A fixed bowl over a tool drum has two openings, at 256° to 291° for the spindle and at 149° to 195° for loading, and a door outside it must free both in its open position and shut both after turning back by 48°. It is screwed under a hub of 220 mm diameter by six M5 on a 188 mm circle from -12°, round a fixed 130 mm flange; below the hub's face the bowl's top lies 7 mm down, falls 8 mm over its outer 42 mm, and flares by 8° to 321 mm radius 150 mm down. Fixed parts stand at 60° and 100°, as near as 115 mm to the axis, the spindle needs 70 mm round the pocket at 275 mm and 270°, and nothing may pass 368 mm radius; 500 a year, in coolant and chips.

One door can shut two openings if it has two wings. Open, they cover 196° to 252° and 296° to 344°, with a notch for the spindle between them. Turned back by 48°, the first wing lies over the loading opening and the second over the spindle's.

The door has to follow the fixed bowl, so I spin it as a whole bowl from 3 mm S355, cut it down to its sector and powder coat it. It repeats the bowl's fallen shoulder and 8° flare and keeps about 4 mm of air. The rim's radius is 328 mm, far inside the limit. At 500 a year a spinning former pays, and a press tool of this size doesn't.

In the middle a full ring remains, from 80 to 110 mm radius. It takes all six screws, clears the fixed flange by 15 mm, and passes the fixed parts by 5 mm. Where the wings leave the ring, the corners are rounded by 12.5 mm.

CAD program (OpenSCAD, mm):

```openscad
// Door. A sector of a second bowl, on a full ring; turned back, it shuts both openings of the fixed bowl.
// The hub's face is z = 150, and the fixed bowl's rim z = 0.

$fn = 96;
BOWL_FN = 240;

POCKET_R = 275;
SPINDLE_ANGLE = 270;
SHEET = 3;  // thickness
SKIRT_FLARE = 8;
DOOR_TOP = 150;
DOOR_RIM_Z = 2;
DOOR_RIM_R = 328;
DOOR_CORNER = 12;
SHOULDER = 42;  // the top falls away toward the skirt
SHOULDER_DROP = 8;
DOOR_SPAN = [196, 344];
DOOR_FLANGE_R = 110;
DOOR_PCD = 188;
NOTCH_R = 78;
NOTCH_SIDES = [252, 296];
NOTCH_CORNER = 15;
DOOR_HOLE_D = 160;
DOOR_ROOT = 12.5;
DOOR_SCREW_D = 5.5;

function polar(radius, angle, centre = [0, 0]) = centre + radius * [cos(angle), sin(angle)];

// The point u along a direction and v to its left.
function along(origin, angle, u, v) = polar(v, angle + 90, polar(u, angle, origin));

function heading(a, b) = atan2(b[1] - a[1], b[0] - a[0]);

// One face of a bent sheet, v to the left of its middle line; every bend turns right.
function sheet_face(points, thickness, radius, v) =
    let (last = len(points) - 1, middle = radius + thickness / 2)
    [
        along(points[0], heading(points[0], points[1]), 0, v),
        for (i = [1 : last - 1])
            let (
                way = heading(points[i - 1], points[i]),
                turn = heading(points[i], points[i + 1]) - way,
                back = middle * tan(abs(turn) / 2),
                centre = along(points[i], way, -back, -middle),
                steps = ceil(abs(turn) / 7.5)
            )
            for (k = [0 : steps])
                polar(middle + v, way + 90 + turn * k / steps, centre),
        along(points[last], heading(points[last - 1], points[last]), 0, v)
    ];

// The section of a bent sheet along its middle line, with that inside radius.
module strip(points, thickness, radius) {
    outside = sheet_face(points, thickness, radius, thickness / 2);
    inside = sheet_face(points, thickness, radius, -thickness / 2);
    polygon(concat(outside, [for (i = [len(inside) - 1 : -1 : 0]) inside[i]]));
}

// The outline with its outer corners rounded.
module rounded(radius) {
    offset(r = radius) offset(delta = -radius) children();
}

// The corners of a spun bowl's middle line, from its axis to its rim.
function bowl_line(top, rim_z, rim_r) =
    let (
        half = SHEET / 2,
        slope = tan(SKIRT_FLARE),
        eaves = top - half - SHOULDER_DROP,
        skirt = rim_r - half - (eaves - rim_z) * slope
    )
    [[0, top - half], [skirt - SHOULDER, top - half], [skirt, eaves], [rim_r - half, rim_z + half * slope]];

module bowl(top, rim_z, rim_r, corner) {
    rotate_extrude($fn = BOWL_FN)
        strip(bowl_line(top, rim_z, rim_r), SHEET, corner - SHEET);
}

// A way out for the spindle nose round the pocket at that angle, cut radially at its sides.
module notch(angle, radius, left, right) {
    skirt = DOOR_RIM_R - 28;
    beyond = DOOR_RIM_R + 60;
    hull() {
        translate(polar(POCKET_R, angle)) circle(radius);
        polygon([polar(skirt, left), polar(beyond, left), polar(beyond, right), polar(skirt, right)]);
    }
}

// All of the bowl outside the door's span, but for the ring round the axis.
module waste() {
    sweep = 360 + DOOR_SPAN[0] - DOOR_SPAN[1];
    rounded(DOOR_ROOT)
        difference() {
            polygon(concat([[0, 0]], [for (k = [0 : 4]) polar(DOOR_RIM_R + 80, DOOR_SPAN[1] + k * sweep / 4)]));
            circle(DOOR_FLANGE_R, $fn = BOWL_FN);
        }
}

module door() {
    difference() {
        bowl(DOOR_TOP, DOOR_RIM_Z, DOOR_RIM_R, DOOR_CORNER);
        translate([0, 0, -1])
            linear_extrude(DOOR_TOP + 2) {
                waste();
                rounded(NOTCH_CORNER) notch(SPINDLE_ANGLE, NOTCH_R, NOTCH_SIDES[0], NOTCH_SIDES[1]);
                circle(d = DOOR_HOLE_D, $fn = BOWL_FN);
                for (k = [0 : 5])
                    translate(polar(DOOR_PCD / 2, -12 + k * 60)) circle(d = DOOR_SCREW_D, $fn = 48);
            }
    }
}

door();
```
